One wheel in our servo sits so close to the output shaft that it runs in a neck in that shaft. Its underside is z = 0.

The neck is 2.4 mm thick and 5.95 mm from the wheel's axis. Below it, the shaft's own gear ends at z −0.25; above, the housing's ceiling is at z 1.25, and the wheel can rise by 0.1 mm in use. The side walls are 5 mm from the axis.

A steel pinion of 12 teeth drives it, module 0.2, 20°, shift +0.3, at 5.8 mm centres, for 3.75:1. The wheel turns a steel pinion of 9 teeth, module 0.3, shift +0.4. From z 0 to 1.15 that pinion is ground down to 3.1 mm across and pressed into the wheel.

Torque at stall is 0.23 N m, and speed about 417 rpm, in grease. 10,000 a year.

The shaft's neck sets the diameter. Its surface is 5.95 − 1.2 = 4.75 mm from the axis, so tips of 9.4 mm run past it with 0.05 mm to spare. The ratio gives 45 teeth, and a shift of +0.24 thickens them at the root.

Thickness gives strength here, so I use most of the height there is: 1.1 mm, with 0.25 mm below and 0.15 mm above. The tooth force at stall is 0.23 N m / 4.5 mm = 51 N. Where one tooth carries it alone, its root sees 6 x 51 x 0.22 / (1.1 x 0.41²) = 364 MPa. That is too near the limit for common brass, so it is hard-drawn phosphor bronze, with a yield of 500.

The wheel is flat and is simply parted from gear bar. Its broached hole follows the pinion's nine teeth, 3.08 mm across for the 3.1 mm stub, so the flanks take the torque.

CAD program (CadQuery, mm):

```python
"""Upper wheel."""

from math import acos, cos, pi, radians, sin, tan
import cadquery as cq


class Gear:
    def __init__(self, teeth, module, shift, tip, thinned, angle=20):
        self.teeth, self.module, self.shift = teeth, module, shift
        self.tip, self.thinned, self.angle = tip, thinned, angle


class Stub:
    def __init__(self, outside, pilot, length):
        self.outside, self.pilot, self.length = outside, pilot, length


UPPER_WHEEL = Gear(45, 0.2, 0.24, 9.4, 0.015)
UPPER_PINION = Gear(9, 0.3, 0.4, 3.5, 0.01)
ROOT_ROUND = 0.3  # height of the rounded root, in modules
PRESS = 0.02
UPPER_STUB = Stub(3.1, 2.4, 1.15)
UPPER_T = 1.1


def polar(r, angle):
    return r * cos(angle), r * sin(angle)


def root_d(gear):
    return gear.module * (gear.teeth - 2.5 + 2 * gear.shift)


def flank(gear, foot, outer, thinned):
    """Radius and half angle of a tooth at five points of its involute, from the foot's radius to the outer diameter."""
    pressure = radians(gear.angle)
    base = gear.module * gear.teeth / 2 * cos(pressure)
    half = (pi / 2 + 2 * gear.shift * tan(pressure) - thinned / gear.module) / gear.teeth + tan(pressure) - pressure
    start = max(foot, base)
    radii = [start + (outer / 2 - start) * (k / 4) ** 1.5 for k in range(5)]
    return [(r, half - tan(acos(base / r)) + acos(base / r)) for r in radii]


def toothed(gear, inner=None, outer=None, root=ROOT_ROUND):
    """The outline of a spur gear with rounded roots, and one tooth on +x."""
    inner, outer, pitch = inner or root_d(gear), outer or gear.tip, 2 * pi / gear.teeth
    foot = inner / 2 + root * gear.module
    side = flank(gear, foot, outer, gear.thinned)
    (start, wide), (tip, narrow) = side[0], side[-1]
    outline = cq.Workplane("XY").moveTo(*polar(foot, -wide))
    for middle in (k * pitch for k in range(gear.teeth)):
        if start > foot + 1e-6:
            outline = outline.lineTo(*polar(start, middle - wide))
        outline = (
            outline.spline([polar(r, middle - a) for r, a in side[1:]], includeCurrent=True)
            .threePointArc(polar(tip, middle), polar(tip, middle + narrow))
            .spline([polar(r, middle + a) for r, a in side[-2::-1]], includeCurrent=True)
        )
        if start > foot + 1e-6:
            outline = outline.lineTo(*polar(foot, middle + wide))
        outline = outline.threePointArc(polar(inner / 2, middle + pitch / 2), polar(foot, middle + pitch - wide))
    return outline.close()


def stub_hole(pinion, stub):
    return toothed(pinion, stub.pilot, stub.outside - PRESS, root=0)


gear = UPPER_WHEEL
thickness = UPPER_T
pinion = UPPER_PINION
stub = UPPER_STUB

teeth, hole = toothed(gear), stub_hole(pinion, stub)
wheel = teeth.extrude(thickness).cut(hole.extrude(thickness))

result = wheel
```
